An upright vessel, 210 across outside with a wall of 2, cleans glovebox gas in a bed of beads, and this part closes its upper end for good. From the vessel's axis, gas enters through a pipe stub of 36 bore that stands on top, 17 to the right and 60 to the front, and leaves by a tube of 40 that comes up from the bottom, 17 to the right and 60 to the rear, and has to be welded from above; a heater's round boss of 32 passes through 62 to the left and 12 to the rear. The vessel is heated to 200 °C, filled with hydrogen mixture at up to 0.8 bar above the room and evacuated to 0.1 mbar, the next vessel's axis is 350 away, and 120 are needed a year.

Vacuum decides the thickness, since the lid is flat. Over the shell's bore of 206, a plain plate of 6 sees 1.24 x 0.101 x 103²/6² = 37 MPa. A line through both gas ports loses 76 of its 203, which raises that to about 59 MPa. 304 yields at some 130 MPa at 200 °C. A plate of 4 would reach 133 MPa on the same line.

The plate is an octagon, 236 across its flats. It stands out at least 13 beyond the shell, a ledge on which the closing weld can be laid from outside after the beads are in.

Its three holes differ by what they do. The inlet's is 36, the bore of the stub that stands on it. The outlet's is 40.2, so that the tube comes through and is welded from above. The boss has 32.2, and so lines the plate up with the heater.

304 bears heat and hydrogen mixture and welds to the shell. The plate is laser-cut, with no bends or machining.

CAD program (CadQuery, mm):

```python
"""Column top."""

import math

import cadquery as cq

LID_PLATE_T = 6
COLUMN_X = 738
COLUMN_TOP = 236
COLUMN_PORT = 60
VALVES_X = 755
HEATER_AT = (-62, 12)
HEATER_BOSS = (32, 22)
KF = {40: (55, 41.2, 40, 36, 70), 25: (40, 26.2, 25, 22, 55)}


def holes(d, points, depth, z=0):
    """Holes along z, from z up."""
    return cq.Workplane("XY", origin=(0, 0, z)).pushPoints(points).circle(d / 2).extrude(depth)


flats = COLUMN_TOP
port = COLUMN_PORT
port_x = VALVES_X - COLUMN_X
heater = HEATER_AT

plate = (
    cq.Workplane("XY")
    .box(flats, flats, LID_PLATE_T, centered=(True, True, False))
    .edges("|Z")
    .chamfer(flats / (2 + math.sqrt(2)))
)
plate = plate.cut(holes(KF[40][3], [(port_x, -port)], LID_PLATE_T))
plate = plate.cut(holes(KF[40][2] + 0.2, [(port_x, port)], LID_PLATE_T))  # the dip tube comes through, and is welded from above
if heater:
    plate = plate.cut(holes(HEATER_BOSS[0] + 0.2, [heater], LID_PLATE_T))

result = plate
```
